- Makes the vacuum that holds a window-cleaning robot on the glass: 2,800 Pa at 21,000 rpm, with at most 18 mN m at the shaft.
- Datum: the shaft's axis; z 0 on the inner face of the shroud, z toward the motor.
- Turns anticlockwise, seen from the motor.
- Knurled metal hub in its middle: ⌀6 from z 0.5 to 7.5, with a waist of ⌀5, 2.5 mm long, at half its length.
- Shroud: a flat ring, in the same material as this part, that closes the blades from below. Its eye is ⌀24, and it has grooves for locating, 1.1 wide and 0.4 deep.
- Casing: roof at z 8.6, nearest side wall at radius 32.
- Damp air with fine droplets, up to 60 °C.
- 50,000 a year.

Pressure comes from tip speed. At 60 mm diameter and 21,000 rpm the tips run at 66 m/s, and air density times that squared is 5.2 kPa. The 2,800 Pa asked for is 54% of it, within reach of backward blades. The diameter leaves 2 mm to the casing's nearest wall.

Spinning stress stays below density times tip speed squared, 1,530 x 66² = 6.7 MPa. Stiffness and a steady shape matter more, so it is PBT-GF30, which takes up little water. It is moulded round the metal hub, whose waist locks it lengthwise and whose knurl, not drawn, keeps it from turning.

Nine blades, 6 mm wide and 1.3 mm thick, sweep back by 66° from just outside the eye. They stand on a 1.5 mm disc that clears the roof by 1.1 mm. A 0.65 mm key on each blade's edge fits the shroud's groove and melts when the two are welded. The groove is 0.4 mm deep, and with a key no higher than that the blades' bare ends would land on the ring with no height left to melt, and the weld would be weak. This key stands 0.25 mm higher, and that much melts down before the ends land. Its last 0.35 mm is a ridge, 0.5 mm wide at its root and 0.1 mm at its tip, where the melting starts. Behind the ridge the key is 1.0 mm wide and 0.3 mm high, so its full width is already 0.05 mm into the groove, and locates the ring, before anything melts. The key's section of 0.40 mm² goes into the groove's 0.44 mm². The boss round the hub widens toward the disc and turns the air outward.

CAD program (CadQuery, mm):

```python
"""Impeller. The shroud's inner face, z 0 in the brief, is at z 41.4 here."""

import math
import cadquery as cq

DRAFT = 0.6


def polar(r, angle, about=(0, 0)):
    return (about[0] + r * math.cos(math.radians(angle)), about[1] + r * math.sin(math.radians(angle)))


IMPELLER_D, EYE_D, BLADES, BLADE_W, BLADE_SWEEP = 60.0, 24.0, 9, 6.0, 66.0
SHROUD_Z, SHROUD_T, DISC_T = 40.0, 1.4, 1.5
KEY_H, RIDGE_H = 0.65, 0.35  # the key with its ridge is 0.25 higher than the shroud's groove is deep
HUB_D = 6.0
HUB_GROOVE = (5.0, 2.5)
HUB_Z = (SHROUD_Z + SHROUD_T + 0.5, SHROUD_Z + SHROUD_T + BLADE_W + DISC_T)


def span(size, middle=0.0):
    return (middle - size / 2, middle + size / 2)


def turned(*points):
    """Revolves the section (radius, z) about z."""
    return cq.Workplane("XZ").polyline(points).close().revolve(360, (0, 0), (0, 1))


def blade(width, z0, z1, start=0.0, end=1.0, draft=DRAFT):
    """A curved blade with round ends, from z0, where it is widest, to z1, with draft."""
    inner, outer = EYE_D / 2 + 1, IMPELLER_D / 2 - 0.8
    camber = cq.Edge.makeThreePointArc(
        cq.Vector(*polar(inner, 0)),
        cq.Vector(*polar(math.sqrt(inner * outer), -BLADE_SWEEP / 2)),
        cq.Vector(*polar(outer, -BLADE_SWEEP)),
    )
    center, radius = camber.arcCenter(), camber.radius()
    sweep = math.degrees(camber.Length() * (end - start) / radius)
    wide = width / 2
    narrow = wide - abs(z1 - z0) * math.tan(math.radians(draft))

    def across(t):
        """The plane across the blade: x away from the camber's center, y up."""
        point = camber.positionAt(t)
        return cq.Workplane(cq.Plane(origin=point, xDir=point - center, normal=camber.tangentAt(t)))

    half = [(0, z0), (wide, z0), (narrow, z1), (0, z1)]
    body = (
        across(start)
        .polyline([(-wide, z0), (wide, z0), (narrow, z1), (-narrow, z1)])
        .close()
        .revolve(sweep, (-radius, 0), (-radius, -1))
    )
    inner_end = across(start).polyline(half).close().revolve(180, (0, 0), (0, 1))
    outer_end = across(end).polyline(half).close().revolve(180, (0, 0), (0, -1))
    return body.union(inner_end).union(outer_end)


def hub_blank():
    (low, top), r, root = HUB_Z, HUB_D / 2, HUB_GROOVE[0] / 2
    below, above = span(HUB_GROOVE[1], (low + top) / 2)
    return turned((0, low), (r, low), (r, below), (root, below), (root, above), (r, above), (r, top), (0, top))


low = SHROUD_Z + SHROUD_T
disc = low + BLADE_W
ridge = low - KEY_H + RIDGE_H

impeller = turned(
    (0, HUB_Z[0]), (HUB_D / 2 + 1.3, HUB_Z[0]), (HUB_D / 2 + 1.6, disc - 1.2), (HUB_D / 2 + 2.8, disc),
    (IMPELLER_D / 2, disc), (IMPELLER_D / 2, disc + DISC_T), (0, disc + DISC_T),
)
keyed_blade = (
    blade(1.3, disc, low)
    .union(blade(1.0, low, ridge, 0.15, 0.8, draft=0))  # locates the shroud
    .union(blade(0.5, ridge, low - KEY_H, 0.15, 0.8, draft=30))  # melts in the weld
)
for i in range(BLADES):
    impeller = impeller.union(keyed_blade.rotate((0, 0, 0), (0, 0, 1), i * 360 / BLADES))

result = impeller.cut(hub_blank())
```
